An optical encoder needs a wall between its metal housing and the circuit board above it. The wall keeps dust off the code disc, carries the board and holds the light source in line.

Heights are from the housing's deck, which is 67 mm across and has four M3 threads at 29.5 mm radius, on the diagonals. The board has the same outline and holes, and a pin header fixes its underside at 11.5 mm. The header's body is 10.2 x 2.1 mm and stands 27.5 mm from the axis.

The disc is 48 mm across, turns, and has its top at 4.5 mm. The light source is soldered to the board on the header's side, 20.5 mm from the axis, and shines down on the disc. Its can is 4.7 mm in diameter and 5.5 mm long, with a 5.4 mm flange at the board's end. It runs warm beside a motor. We build 6,000 a year.

Wall, board posts and lamp holder come out of one injection moulding in glass-filled PBT, which keeps its shape beside a warm motor. It is a flame-retardant grade, UL 94 V-0, as plain glass-filled PBT burns.

The ring is 11.5 mm high, with a wall that grows from 1.3 mm at the housing to 1.7 mm at the board. Four 6.6 mm posts inside it carry the board, and its screws pass through them into the housing, so nothing else fastens the ring.

A 2 mm plate, flush with the top, reaches in from the wall to the light source. From it hangs a tube, 8 mm outside and 5 mm long, with a bore 0.1 to 0.2 mm wider than the can. That keeps the beam upright over the disc's tracks. The tube ends at 6.5 mm, 2 mm above the turning disc. The can's flange drops into a seat 0.9 mm deep, under the board.

A slot of 11.6 x 3.4 mm in the plate lets the header through. Walls, posts and tube have a slight draft.

The part in CadQuery (millimetres):

```python
"""Dust ring. Closes the room round the code disc, carries the main board and holds the emitter."""

import math
import cadquery as cq

M3_HOLE = 3.4
HOUSING_R = 33.5
TRACK_R = 20.5
DUST_RING_H = 11.5
DUST_RING_WALL = 1.6
POST_R = 29.5
POST_D = 6.6
HOLDER_W, HOLDER_IN, HOLDER_T, HOLDER_TUBE_L, HOLDER_TUBE_D = 16, 15.5, 2, 5, 8
EMITTER_D = 4.7
EMITTER_FLANGE = (5.4, 0.4)
EMITTER_SEAT = 0.9
HEADER_PINS = 8
HEADER_PITCH = 1.27
HEADER_Y = -27.5


def polar(r, angle):
    return r * math.cos(math.radians(angle)), r * math.sin(math.radians(angle))


POSTS = [polar(POST_R, 45 + 90 * k) for k in range(4)]


def cones(points, r_bottom, r_top, height, z=0):
    """Upright cones at the points, standing on level z."""
    cone = cq.Solid.makeCone(r_bottom, r_top, height, cq.Vector(0, 0, z))
    return cq.Workplane("XY").pushPoints(points).eachpoint(cone)


h, r, t = DUST_RING_H, HOUSING_R, DUST_RING_WALL
emitter = [(0, -TRACK_R)]

ring = (
    cq.Workplane("XZ")
    .polyline([(r - t + 0.1, 0), (r - 0.2, 0), (r, h), (r - t - 0.1, h)])
    .close()
    .revolve(360, (0, 0, 0), (0, 1, 0))
)

header = (
    cq.Workplane("XY", origin=(0, HEADER_Y, h - HOLDER_T))
    .rect(HEADER_PINS * HEADER_PITCH + 1.4, 3.4)
    .extrude(HOLDER_T)
    .edges("|Z")
    .fillet(0.8)
)
holder = (
    cq.Workplane("XY", origin=(0, -(HOLDER_IN + r) / 2, h - HOLDER_T))
    .rect(HOLDER_W, r - HOLDER_IN)
    .extrude(HOLDER_T)
    .edges("|Z")
    .fillet(2)
    .intersect(cq.Workplane("XY").circle(r - 0.5).extrude(h))
    .cut(header)
)

emitter_seat = (
    cq.Workplane("XY", origin=(0, -TRACK_R, h))
    .circle(EMITTER_FLANGE[0] / 2 + 0.2)
    .extrude(-EMITTER_SEAT)
)

result = (
    ring
    .union(cones(POSTS, POST_D / 2 - 0.2, POST_D / 2, h))
    .union(holder)
    .union(cones(emitter, HOLDER_TUBE_D / 2 - 0.2, HOLDER_TUBE_D / 2, HOLDER_TUBE_L, h - HOLDER_TUBE_L))
    .cut(cones(emitter, EMITTER_D / 2 + 0.1, EMITTER_D / 2 + 0.05, HOLDER_TUBE_L, h - HOLDER_TUBE_L))
    .cut(emitter_seat)
    .cut(cones(POSTS, M3_HOLE / 2 + 0.1, M3_HOLE / 2 - 0.05, h))
)
```
